This end cap closes the electronics hull of an underwater vehicle and takes every cable into it, at 0.088 MPa outside pressure in pool water. From the cap's outer face inward, along the hull axis: a 5 mm retaining ring, bore 150 mm, lies on the face, with M4 slots at 79 mm radius and 60, 120, 210, 270 and 330 degrees; seats of 167.4 mm bore, from 6 mm to 20 mm, carry the cap; the acrylic tube, 165 mm outside and bored to 153.4 mm for 35 mm, begins at 12 mm; a controller plate that needs cooling sits at 46 mm, on four M3 screws at 71.5 mm radius on the diagonals. Seventeen fittings enter it: thirteen 7/16-20 with 23 mm plug sleeves, two 1/2-20 with 25 mm sleeves, and two M10. Sleeves are tightened by hand. One a year.

Round seal faces, threads and a heat path to the water call for aluminium, turned in two chuckings, drilled, tapped and anodised.

The 167 mm lip is 12 mm thick and carries the hull, so the acrylic doesn't. The spigot is 34 mm long and has 0.3 mm play in the bore, since acrylic shrinks in cold water. Its two grooves, 147.8 mm at the root, squeeze 3.5 mm O-rings by a fifth.

A 135 mm recess leaves a 10 mm floor, which gives the fittings 10 mm of thread. As a plain clamped disc the floor sees 0.75 x 0.088 x 67.5² / 10² = 3 MPa, so the holes are affordable.

Ports stand 27 mm apart, which leaves 3 to 4 mm between sleeves. The middle stays empty, so inner sleeves have an open side for fingers. The M4 ring holes are blind and lie outside the seals. The M3 holes end 5 mm short of the inner groove.

CAD program (build123d, mm):

```python
"""Connector cap."""

import math
from collections import namedtuple
from build123d import *

PITCH = {3: 0.5, 4: 0.7, 5: 0.8, 10: 1.5, 11.11: 1.27, 12.7: 1.27}
CORE = {3: 2.5, 4: 3.3, 5: 4.2, 10: 8.5, 11.11: 9.9, 12.7: 11.5}
SIGNAL_THREAD, POWER_THREAD, PORT_THREAD = 11.11, 12.7, 10  # 7/16-20 UNF, 1/2-20 UNF and M10 underwater fittings
HULL_LAND, HULL_CAP_D = 153.4, 167  # cast tube strays by 1, so its ends are bored for the seals, and a hull lies on its caps' lips
CAP_LIP = 12
CAP_FLOORS = {"connector": 10, "rack": 5, "plug": 10, "vent": 8}  # as thick as their fittings' threads need
HULL_SPIGOT, HULL_CAP_BORE, HULL_CAP_SCREW_R = 34, 135, 71.5
HULL_CORD, HULL_GROOVES = 3.5, (8, 17)
RIM_SCREW_R = 79
RIM_ANGLES = (60, 120, 210, 270, 330)
PORT_PITCH, PORT_ROW = 27, 23.5
PORTS = {  # column and row on the connector cap; the empty middle leaves each inner sleeve an open side, and the low depth sensor leaves the kill switch free
    "kill switch": (-1, 2), "tether": (0, 2), "valves": (1, 2),
    "depth": (-1.5, 1), "stereo": (-0.5, 1), "rear left horizontal": (1.5, 1),
    "front battery": (-2, 0), "front left horizontal": (-1, 0), "rear right horizontal": (1, 0), "rear battery": (2, 0),
    "front left vertical": (-1.5, -1), "front right vertical": (-0.5, -1), "rear right vertical": (0.5, -1), "rear left vertical": (1.5, -1),
    "front right horizontal": (-1, -2), "log": (0, -2), "downward": (1, -2),
}
POWER_PORTS, SMALL_PORTS = ("front battery", "rear battery"), ("kill switch", "depth")
BATTERY_LAND = 83.4
DOWN_ID = 57
SPIGOT_PLAY = {HULL_LAND: 0.3, BATTERY_LAND: 0.2, DOWN_ID: 0.2}  # by bore: acrylic shrinks in cold water


def polar(r, angle):
    return r * math.cos(math.radians(angle)), r * math.sin(math.radians(angle))


def circle_of(r, count, start=0):
    return [polar(r, start + 360 * k / count) for k in range(count)]


Drilling = namedtuple("Drilling", "at along d depth thread thread_depth", defaults=(0, 0))


def tapped_through(points, z, thread, depth, along=(0, 0, -1)):
    return [Drilling((*p, z), along, CORE[thread], depth, thread, depth) for p in points]


def tapped(place, along, thread, depth):
    """A blind thread, drilled two and a half pitches deeper."""
    return Drilling(place, along, CORE[thread], depth + math.ceil(5 * PITCH[thread]) / 2, thread, depth)


def drill(holes):
    """Cuts the holes out of the part that is being built."""
    bores = [Solid.make_cylinder(d / 2, depth, Plane(h.at, z_dir=h.along)) for h in holes for d, depth in ((h.d, h.depth), (h.thread, h.thread_depth)) if d]
    add(bores, mode=Mode.SUBTRACT)


def section(points):
    """A half section (radius, z), ready to be revolved."""
    with BuildSketch(Plane.XZ) as half:
        Polygon(*points, align=None)
    return half.sketch


def gland(bore, cord):
    """Root diameter and width of a piston groove that squeezes its cord by a fifth."""
    return round(bore - 1.6 * cord, 1), round(1.27 * cord, 1)


def spigot_outline(bore, cord, top, length, grooves):
    """The outside of a spigot from its root at z = top downward, with grooves and a lead-in."""
    r, (root, width) = (bore - SPIGOT_PLAY[bore]) / 2, gland(bore, cord)
    points = [(r, top)]
    for middle in grooves:
        a, b = top - middle + width / 2, top - middle - width / 2
        points += [(r, a), (root / 2, a), (root / 2, b), (r, b)]
    return points + [(r, top - length + 1), (r - 1, top - length)]


def cap_outline(outside, bore, cord, spigot, grooves, recess, floor):
    """Half section of an end cap whose outer face lies on z = 0."""
    r, end = outside / 2, -CAP_LIP - spigot
    return [(0, 0), (r - 1, 0), (r, -1), (r, -CAP_LIP), *spigot_outline(bore, cord, -CAP_LIP, spigot, grooves), (recess / 2, end), (recess / 2, -floor), (0, -floor)]


def make_cap(outline, recess, holes):
    with BuildPart() as cap:
        revolve(section(outline), Axis.Z)
        fillet(cap.edges().filter_by(GeomType.CIRCLE).filter_by(lambda e: abs(e.radius - recess / 2) < 0.01).sort_by(Axis.Z)[-1], 1)
        drill(holes)
    return cap.part


def port(name):
    """How far rearward and how far up from the hull's axis a port lies; the cap's own x points forward, and its y up."""
    return PORTS[name][0] * PORT_PITCH, PORTS[name][1] * PORT_ROW


def port_thread(name):
    return POWER_THREAD if name in POWER_PORTS else PORT_THREAD if name in SMALL_PORTS else SIGNAL_THREAD


HULL_CAP_SCREWS = circle_of(HULL_CAP_SCREW_R, 4, 45)
HULL_CAP_HOLES = [tapped((*p, -CAP_LIP - HULL_SPIGOT), (0, 0, 1), 3, 8) for p in HULL_CAP_SCREWS]
PORT_HOLES = [hole for name in PORTS for hole in tapped_through([(-port(name)[0], port(name)[1])], 0, port_thread(name), CAP_FLOORS["connector"])]
RIM_SCREWS = [polar(RIM_SCREW_R, a) for a in RIM_ANGLES]
RIM_HOLES = [tapped((*p, 0), (0, 0, -1), 4, 8.2) for p in RIM_SCREWS]  # blind, and outside the seals
floor = CAP_FLOORS["connector"]
ports = PORT_HOLES

result = make_cap(cap_outline(HULL_CAP_D, HULL_LAND, HULL_CORD, HULL_SPIGOT, HULL_GROOVES, HULL_CAP_BORE, floor), HULL_CAP_BORE, [*HULL_CAP_HOLES, *RIM_HOLES, *ports])
```
